The front end of each hip drive has twelve ribs that can catch fingers, gloves and clothing when people handle the robot. We want a smooth black ring round it. There are two in a robot, so four a year.

The drive's case is 126 mm across. Its ribs are round, 4.5 mm in radius, and stand every 30 degrees on a 128 mm circle. Counting from the output face as z = 0, the front housing runs from z = -22 to -2. Six of the ribs hold screws whose 8.5 mm heads start at z = -5.5, and those screws are already in when the ring goes on from the front. The hip's fork turns just ahead of z = 0.

It carries no load beyond knocks. The case gets warm in use.

Four rings a year with a lobed inside are a job for powder printing in PA12: no tool is needed, and the lobes cost nothing extra.

The inside copies the case and its ribs with 0.3 mm of play all round. The ribs keep the ring from turning, and glue only has to stop it from sliding off. At each rib the opening reaches 68.8 mm from the axis. The screw heads reach 68.25, so the ring passes over them.

The process sets that play. Powder printing holds about 0.3%, which is 0.4 mm across the ribs. With 0.1 mm all round the play there is only 0.2 mm in all, and a ring that comes out small won't go on. With 0.3 mm it is 0.6 mm, so the smallest ring still has 0.2 mm to spare. The inside is therefore 126.6 mm across and 4.8 mm in radius at the ribs, and an elastic glue fills the gap.

The outside is a plain 147 mm circle. That leaves 10.2 mm of wall between the ribs and 4.7 mm over them. Both outer edges have 3 mm chamfers so that nothing catches.

It is 15 mm long, from z = -19 to -4. That keeps it wholly on the front housing, with 4 mm free before the turning fork.

CAD program (CadQuery, mm):

```python
"""Hip guard. The black ring round a hip pitch drive's front."""

import math
import cadquery as cq

CASE_D = 126
BOLT_D = 128  # circle of the case screws
LUG_R = 4.5
LUG_ANGLES = tuple(range(0, 360, 30))


def polar(d, angle, centre=(0, 0)):
    return centre[0] + d / 2 * math.cos(math.radians(angle)), centre[1] + d / 2 * math.sin(math.radians(angle))


def lobed(plane, d, circle, lug_r, angles, root):
    """A disc with round lugs on a circle, blended by the radius root."""
    r, far = d / 2, circle / 2
    aside = math.degrees(math.acos((far ** 2 + (r + root) ** 2 - (lug_r + root) ** 2) / (2 * far * (r + root))))
    x, y = polar(d + 2 * root, aside)
    lean = math.degrees(math.atan2(y, x - far))  # from a lug's centre to that of its blend
    middle = 180 + (aside + lean) / 2

    outline = plane.moveTo(*polar(d, angles[0] - aside))
    for a, b in zip(angles, angles[1:] + (angles[0] + 360,)):
        lug = polar(circle, a)
        before, after = polar(d + 2 * root, a - aside), polar(d + 2 * root, a + aside)
        outline = (
            outline
            .threePointArc(polar(2 * root, a - middle, before), polar(2 * lug_r, a - lean, lug))
            .threePointArc(polar(circle + 2 * lug_r, a), polar(2 * lug_r, a + lean, lug))
            .threePointArc(polar(2 * root, a + middle, after), polar(d, a + aside))
            .threePointArc(polar(d, (a + b) / 2), polar(d, b - aside))
        )
    return outline.close()


# 0.3 of play all round: a printed ring may come out 0.4 small across the ribs
opening = lobed(cq.Workplane("XY", origin=(0, 0, -20)), CASE_D + 0.6, BOLT_D, LUG_R + 0.3, LUG_ANGLES, 5).extrude(20)

result = (
    cq.Workplane("XY", origin=(0, 0, -19))
    .circle(147 / 2)
    .extrude(15)
    .edges("%CIRCLE")
    .chamfer(3)
    .cut(opening)
)
```
